This is the fixed foot of a 165 kg robot arm. Datum: swivel axis and mounting plane, x forward.

- Below: eight M20 bolts at (±280, ±220) and (±220, ±280), and two 16 mm dowels at (0, ±298).
- Above: the swivel reducer's fixed side at z = 203, with a 340 mm rim and twelve M16 threads on a 290 circle. Its turning case starts 6 mm higher. An 80 × 100 × 10 shaft seal keeps its grease in.
- Rear: a connector panel at x = −557, centre z = 115, with six M6 screws in 260 × 166.
- A stop lever, 56 wide and 40 thick, pivots at x = −500 with its underside at z = 241, and swings ±16.5°. It may be hit with 130 kN. It turns on a 16 × 50 shoulder screw with an M12 thread.
- Floor: a plate 556 across closes the drum from below, on a seat at z = 7 with six M6 screws on a 536 circle.
- Cables: a clamp at x = −330 is held from below by two M6 screws, 68 apart across the box. An M6 earth screw sits at (−512, 98, 166), behind the panel.
- Roof, on seats at z = 228: a zero switch at (−300, 137) on two M5 screws 26 apart, and its M10 cable gland at (−465, 126).
- Drain: an M20 × 1.5 plug at the drum's front lets out the reducer's grease.

The 38 mm cable bundle needs three quarters of a turn inside before it rises through the axis. Tipping moment 21 kN m. Forty a year.

Room for the cable loop, a sealed deck and a stop that takes a blow point to one hollow casting. At 40 a year a pattern pays. Ductile iron bears the impact better than grey iron would.

The foot is 640 mm square and 40 mm thick, and carries a drum of about 530 mm with ribs. Its wall of roughly 17 mm sees about 6 MPa from 21 kN m. One core forms the drum's hollow and the connector box behind it.

The deck is 35 mm thick, with the reducer's screws coming from below. The reducer sits 4 mm deep in its pilot. The rim round it is faced, which leaves 2 mm under the turning case.

The roof is 34 mm thick, and 45 mm under the lever, which bears in a milled pocket rather than on its screw. One dowel has a round hole and the other a slot, so the pair cannot bind.

CAD program (CadQuery, mm):

```python
"""Base."""

import math
import cadquery as cq

PITCH = {5: 0.8, 6: 1, 12: 1.75}
CLEARANCE = {6: 6.6, 16: 17.5, 20: 22}
COUNTERBORE = {6: 11}
WIDE = 0.02  # inside H7, which runs from 0 to 0.057 on the 340 bore that centres the reducer
LEAD_IN = 1
LARGE_DOWEL = (16, 32)
REAMING = 0.2
DOWEL_PLAY = 2  # the second dowel of a pair stands in a slot that is this much longer than wide
PORT = 10
STOCK = 3  # on the machined faces of castings
DRAFT = 1.5
SWITCH_HOLES = 26
BASE_EARTH_AT = (-512, 98, 166)
S_RV_PILOT, S_RV_HUB, S_RV_HUB_BOLTS = 380, 340, (290, 12)  # bolts: pitch circle and count
CARRIER_SINK = 4  # into its pilot, whose rim is faced to clear the turning case
SPOT = {"foot": 42, "nipple": 24, "switch": 60, "S reducer": S_RV_PILOT + 8}  # faced on the castings
BASE_SIDE, BASE_PLATE, BASE_BOLTS = 640, 40, [(x * a, y * b) for x, y in ((280, 220), (220, 280)) for a in (1, -1) for b in (1, -1)]
BASE_DRUM = [(272, -STOCK), (267, 172), (240, 208)]
BASE_HOLLOW = [(256, -40), (250, 150), (232, 165)]
BASE_BOX_X, BASE_BOX_W, BASE_BOX_TOP, BASE_WALL = (-557, -225), 320, 230, 14
BASE_ROOF = 34  # it carries the swivel's stop
BASE_WINDOW = (230, 140)
BASE_WINDOW_Z = 115
PANEL_SCREWS = (260, 166)
S_DECK_Z, S_FACE_Z, S_SEAL = 168, 203, (80, 100, 10)
ZERO_SWITCH_AT, GLAND_AT = (-300, 137), (-465, 126)
BASE_RIB, BASE_RIB_T, BASE_DOWELS = [(250, 30), (400, 30), (250, 165)], 24, [(0, 298), (0, -298)]
FLOOR_D = 556
FLOOR_Z = 7
FLOOR_BOLTS = (536, 6)
DRAIN, DRAIN_SINK, DRAIN_R, DRAIN_Z, DRAIN_ANGLE = (20, 1.5, 46), (22, 30), (60, 266), 186, 30  # thread, pitch and depth; from under the swivel reducer to the drum's front
LEVER, LEVER_AT, LEVER_SWING, LEVER_SCREW = (274, 56, 40), (-500, 0, 241), 16.5, (16, 50, 12, 18)
LEVER_BLOCK, LEVER_PLAY = ((-38, 72), (102, 108)), 0.1  # from the pivot, and half width; the lever's heel and flank bear in its pocket
BASE_CLAMP_X = -330
CLAMP_SCREWS = 68
LEVER_SINK = LEVER_SCREW[1] - LEVER[2] - 0.5


def over(x=0, y=0, z=0):
    """A workplane that faces up."""
    return cq.Workplane("XY", origin=(x, y, z))


def under(x=0, y=0, z=0):
    """A workplane that faces down."""
    return cq.Workplane(cq.Plane((x, y, z), (1, 0, 0), (0, 0, -1)))


def circle_of(plane, pcd, count):
    """An even circle of holes that straddle the x axis."""
    return plane.polarArray(pcd / 2, 180 / count, 360, count)


def bore(places, d, depth):
    return places.circle(d / 2).extrude(-depth)


def spot_face(places, d, height=20):
    return places.circle(d / 2).extrude(height)


def seat(z, d, depth):
    """A bore that fits, with its lead-in."""
    r = d / 2
    profile = [(0, z - depth), (r, z - depth), (r, z - LEAD_IN), (r + LEAD_IN, z), (0, z)]
    return cq.Workplane("XZ").polyline(profile).close().revolve(360, (0, 0, 0), (0, 1, 0))


def tapped(places, size, depth):
    """Blind tapped holes, drilled two pitches deeper than the thread."""
    return bore(places, size, depth).union(bore(places, size - PITCH[size], depth + 2 * PITCH[size]))


def drilled(d, depth):
    """A hole from the drain's port that ends in the drill's point."""
    return (
        cq.Workplane("XZ", origin=(DRAIN_R[1], 0, DRAIN_Z))
        .polyline([(0, 0), (0, d / 2), (-depth, d / 2), (-depth - 0.3 * d, 0)])
        .close()
        .revolve(360, (0, 0, 0), (1, 0, 0))
    )


def oblong(length, width, radius):
    return cq.Sketch().rect(length, width).vertices().fillet(radius)


def turned(points, radius):
    """Revolves a wall of three points about z, with its upper two corners rounded."""
    profile = [(0, points[0][1]), *points, (0, points[-1][1])]
    sketch = cq.Sketch().polygon([*profile, profile[0]]).vertices(">>X[1] or >>X[2]").fillet(radius)
    return cq.Workplane("XZ").placeSketch(sketch).revolve(360, (0, 0, 0), (0, 1, 0))


def base_form():
    """The base as it leaves the sand, before its core is taken out."""
    rear, front = BASE_BOX_X[0] - STOCK, BASE_BOX_X[1]
    box = (
        over((front + rear - 20) / 2, 0, -STOCK)
        .placeSketch(oblong(front - rear + 20, BASE_BOX_W + 12, 12))
        .extrude(BASE_BOX_TOP + STOCK, taper=DRAFT)
        .faces(">Z")
        .edges()
        .fillet(5)
    )
    neck = over(front, 0, -STOCK).rect(100, BASE_BOX_W + 12).extrude(BASE_DRUM[1][1] + 10, taper=DRAFT)
    foot = (
        over(z=-STOCK)
        .placeSketch(oblong(BASE_SIDE, BASE_SIDE, 75))
        .extrude(BASE_PLATE + 2 + STOCK, taper=DRAFT)
        .faces(">Z")
        .edges()
        .fillet(8)
    )
    form = box.union(neck).union(turned(BASE_DRUM, 25)).union(foot)

    rib = (
        over()
        .rect(900, BASE_RIB_T)
        .extrude(170, taper=DRAFT)
        .intersect(cq.Workplane("XZ").polyline(BASE_RIB).close().extrude(BASE_RIB_T, both=True))
    )
    for angle in (45, 135, 225, 315):
        form = form.union(rib.rotate((0, 0, 0), (0, 0, 1), angle))

    corners = [*((x, -y) for x, y in LEVER_BLOCK), *LEVER_BLOCK[::-1]]
    block = cq.Sketch().polygon([*corners, corners[0]]).vertices().fillet(12)
    x, y, z = LEVER_AT
    return form.union(over(x, y, z - 20).placeSketch(block).extrude(20 + LEVER[2], taper=DRAFT))


def lever_pocket():
    """From the pivot: round behind the lever's heel, and opening by its swing to both sides."""
    r, mouth = LEVER[1] / 2 + LEVER_PLAY, LEVER_BLOCK[1][0] + 24
    swing = math.radians(LEVER_SWING)
    half = (mouth + r / math.sin(swing)) * math.tan(swing)
    x, y = -r * math.sin(swing), r * math.cos(swing)
    return (
        over(*LEVER_AT)
        .moveTo(mouth, -half)
        .lineTo(mouth, half)
        .lineTo(x, y)
        .threePointArc((-r, 0), (x, -y))
        .close()
        .extrude(LEVER[2])
    )


def base_room():
    """The hollow under the deck and in the connector box"""
    rear, ceiling = BASE_BOX_X[0] + BASE_WALL + 6, BASE_BOX_TOP - BASE_ROOF

    def across(x, z, length, width, radius, depth, y=0):
        return cq.Workplane("YZ", origin=(x, y, z)).placeSketch(oblong(length, width, radius)).extrude(depth)

    deck = S_DECK_Z - STOCK
    chimney = (
        cq.Workplane("XZ")
        .polyline([(0, deck), (45, deck), (44, 240), (0, 240)])
        .close()
        .revolve(360, (0, 0, 0), (0, 1, 0))
    )
    x, y, z = BASE_EARTH_AT
    return (
        turned(BASE_HOLLOW, 12)
        .union(chimney)
        .union(across(rear, (ceiling + BASE_WALL) / 2, BASE_BOX_W - 2 * BASE_WALL, ceiling - BASE_WALL, 16, -264 - rear))
        .union(across(BASE_BOX_X[0] - 20, BASE_WINDOW_Z, *BASE_WINDOW, 20, 60))
        .union(across(-300, 82, BASE_WINDOW[0], 130, 20, 110))
        .cut(across(x, z, 80, 26, 12, 22, y + 27))  # a lug behind the window for the earth screw
    )


part = base_form().cut(base_room())
part = part.cut(under().rect(1400, 800).extrude(20))

# the swivel reducer's seat
part = (
    part.cut(spot_face(under(z=S_DECK_Z), S_RV_HUB))
    .cut(spot_face(over(z=S_FACE_Z + CARRIER_SINK), SPOT["S reducer"]))
    .cut(seat(S_FACE_Z + CARRIER_SINK, S_RV_HUB + WIDE, CARRIER_SINK))
    .cut(seat(S_FACE_Z, S_SEAL[1], S_SEAL[2]))
    .cut(bore(circle_of(over(z=S_FACE_Z), *S_RV_HUB_BOLTS), CLEARANCE[16], S_FACE_Z - S_DECK_Z))
)

# the feet
feet = over(z=BASE_PLATE).pushPoints(BASE_BOLTS)
part = part.cut(spot_face(feet, SPOT["foot"])).cut(bore(feet, CLEARANCE[20], BASE_PLATE))

# the connector panel, the cable clamp and the earth screw
panel = cq.Workplane("ZY", origin=(BASE_BOX_X[0], 0, BASE_WINDOW_Z))
panel_screws = panel.rarray(PANEL_SCREWS[1], PANEL_SCREWS[0] / 2, 2, 3)
clamp_screws = under(BASE_CLAMP_X).pushPoints([(0, -CLAMP_SCREWS / 2), (0, CLAMP_SCREWS / 2)])
part = (
    part.cut(panel.rect(600, 600).extrude(40))
    .cut(tapped(panel_screws, 6, 13))
    .cut(bore(clamp_screws, CLEARANCE[6], BASE_WALL))
    .cut(bore(clamp_screws, COUNTERBORE[6], 7))
    .cut(tapped(cq.Workplane("ZY", origin=BASE_EARTH_AT), 6, 12))
)

# one dowel places the base, and the other only clocks it
d, length = LARGE_DOWEL
first, second = (under(*at) for at in BASE_DOWELS)
part = (
    part.cut(bore(first, d, length / 2 + 1))
    .cut(bore(first, d - REAMING, length / 2 + 3))
    .cut(second.slot2D(d + DOWEL_PLAY, d, 90).extrude(-(length / 2 + 1)))
)

# the floor
part = part.cut(spot_face(under(z=FLOOR_Z), FLOOR_D + 4))
part = part.cut(tapped(circle_of(under(z=FLOOR_Z), *FLOOR_BOLTS), 6, 12))

# the drain: a long drilled way, tapped at its mouth for a plug
size, pitch, depth = DRAIN
for tool in (
    bore(cq.Workplane("YZ", origin=(DRAIN_R[1], 0, DRAIN_Z)), size, depth),
    drilled(size - pitch, DRAIN_R[1] - DRAIN_R[0]),
    drilled(*DRAIN_SINK),
    bore(over(DRAIN_R[0], 0, S_FACE_Z), PORT, S_FACE_Z - DRAIN_Z),
):
    part = part.cut(tool.rotate((0, 0, 0), (0, 0, 1), DRAIN_ANGLE))

# the lever
part = (
    part.cut(lever_pocket())
    .cut(bore(over(*LEVER_AT), LEVER_SCREW[0], LEVER_SINK))
    .cut(tapped(over(LEVER_AT[0], LEVER_AT[1], LEVER_AT[2] - LEVER_SINK), LEVER_SCREW[2], 22))
)

# the zero switch and its gland
zero_switch = over(*ZERO_SWITCH_AT, BASE_BOX_TOP - 2)
gland = over(*GLAND_AT, BASE_BOX_TOP - 2)
part = (
    part.cut(spot_face(zero_switch, SPOT["switch"]))
    .cut(tapped(zero_switch.pushPoints([(0, -SWITCH_HOLES / 2), (0, SWITCH_HOLES / 2)]), 5, 10))
    .cut(spot_face(gland, SPOT["nipple"]))
    .cut(bore(gland, 10, BASE_ROOF + 2))
)

result = part
```
